- One half of a rail cart's axle. It carries a wheel and turns in a bearing outboard of that wheel.
- Datum: the cart's centreline, where the two halves meet; x outward.
- Coupling muff: bore 72 mm, up to x = 100, with a keyway for a 20 x 12 x 56 key.
- Wheel hub: bore 65 mm, x = 689 to 786, keyway for an 18 x 11 x 70 key. It must be stopped from moving inward.
- Spacer: bore 50.1 mm, x = 786 to 824.5, with a 4 mm chamfer at the wheel's end.
- Bearing: bore 50 mm, x = 824.5 to 847.5. A washer and an M12 bolt on the axis clamp bearing, spacer and hub together.
- Load: 24.5 kN at x = 836, answered by the rail at x = 748.5, rotating. Torque up to 714 N m.
- The lathe takes 1,000 mm.
- 180 a year.

The load turns with every revolution, so fatigue governs. I take quenched and tempered C45 bar, turned, with the seats ground.

The body is 75 mm. It steps down to 65 mm at x = 689, and that shoulder stops the wheel. The bearing's journal is the thinnest section: 24.5 kN x 46 mm / 12,270 mm³ = 92 MPa where its fillet ends, before the notch effect. The fillet is therefore 5 mm, as large as the spacer's chamfer clears. The wheel's seat has a 2 mm fillet.

The muff's seat is 72 mm and has no shoulder. It runs on to x = 110, beyond the muff's mouth, and then blends gently into the body, so no sharp step coincides with the edge of the press fit. Muff and wheel seats are 0.06 mm oversize for pressing, and milled keyways back them up.

The shaft ends at x = 846.5, 1 mm inside the bearing's face, so the washer clamps the ring and not the shaft. The M12 thread is 24 mm deep. At 847 mm long, the piece fits the lathe.

The model, in build123d:

```python
"""Half axle. Its z is the brief's x: it runs outward from the cart's centreline, and x and y lie across the shaft."""

import math
from build123d import *

PITCH = {4: 0.7, 5: 0.8, 6: 1, 8: 1.25, 12: 1.75, 16: 2}
GAUGE, FLANGE_PLAY = 1435, 13
TREAD_W = 75
FLANGE_T = 22
WHEEL_W = FLANGE_T + TREAD_W
WHEEL_X = (GAUGE - FLANGE_PLAY) / 2 - FLANGE_T
BEAM_X = 836
AXLE_D, WHEEL_SEAT, WHEEL_SEAT_R, JOURNAL, MUFF_SEAT = 75, 65, 2, 50, 72
JOURNAL_R = 5  # ground with the journal: with the whole load over one wheel it sees 150 MPa, against 225 that it bears for good
BLEND_Z = (110, 125)
BLEND_R = 20
S6 = 0.06
K6 = 0.01
ROLLER_BEARING = (JOURNAL, 90, 23)
BEARING_X = BEAM_X - ROLLER_BEARING[2] / 2
AXLE_END = BEARING_X + ROLLER_BEARING[2] - 1
END_BOLT = 12
END_THREAD = 24
WHEEL_KEY, MUFF_KEY = (18, 11, 70, 7, 4.4), (20, 12, 56, 7.5, 4.9)
WHEEL_KEY_X, MUFF_KEY_X = WHEEL_X + WHEEL_W / 2, 40


def half_section(profile):
    """Half of a turned section from (diameter, z) corners; a third figure is a chamfer or, if negative, a radius."""
    with BuildSketch() as section:
        Polygon(*[(d / 2, z) for d, z, *_ in profile], align=None)
        for d, z, *edge in profile:
            for size in edge:
                (chamfer if size > 0 else fillet)(section.vertices().sort_by_distance((d / 2, z, 0))[0], abs(size))
    return section.sketch


def turned(profile):
    with BuildPart() as part:
        with BuildSketch(Plane.XZ):
            add(half_section(profile))
        revolve(axis=Axis.Z)
    return part.part


def drill_point(d):
    """Length of the cone that a 140 degree drill leaves."""
    return d / 2 * math.tan(math.radians(20))


def tap_hole(d, deep):
    """What a blind tapped hole takes away below z = 0: the thread, and three pitches more of drilled hole."""
    core, floor = round(d - PITCH[d] + 0.01, 1), -deep - 3 * PITCH[d]
    return turned([(0, 0), (d, 0), (d, -deep), (core, -deep), (core, floor), (0, floor - drill_point(core))])


def key_seat(key, d, z):
    """Where a key lies in a shaft of diameter d, on its +x side."""
    return Plane((d / 2 - key[3], 0, z), x_dir=(0, 0, 1), z_dir=(1, 0, 0))


def shaft_keyway(key, d, z):
    with BuildPart() as slot:
        with BuildSketch(key_seat(key, d, z)):
            SlotOverall(key[2], key[0])
        extrude(amount=key[1])
    return slot.part


MUFF_END = [(0, 0), (MUFF_SEAT + S6, 0, 1.5), (MUFF_SEAT + S6, BLEND_Z[0], -BLEND_R)]
JOURNAL_X = WHEEL_X + WHEEL_W - 1
WHEEL_END = [(WHEEL_SEAT + S6, WHEEL_X, -WHEEL_SEAT_R), (WHEEL_SEAT + S6, JOURNAL_X, 1.5), (JOURNAL + K6, JOURNAL_X, -JOURNAL_R), (JOURNAL + K6, AXLE_END, 1), (0, AXLE_END)]
HALF_AXLE = [*MUFF_END, (AXLE_D, BLEND_Z[1]), (AXLE_D, WHEEL_X, 0.3), *WHEEL_END]
profile = HALF_AXLE

with BuildPart() as axle:
    add(turned(profile))
    add([shaft_keyway(MUFF_KEY, MUFF_SEAT, MUFF_KEY_X), shaft_keyway(WHEEL_KEY, WHEEL_SEAT, WHEEL_KEY_X)], mode=Mode.SUBTRACT)
    with Locations((0, 0, AXLE_END)):
        add(tap_hole(END_BOLT, END_THREAD), mode=Mode.SUBTRACT)

result = axle.part
```
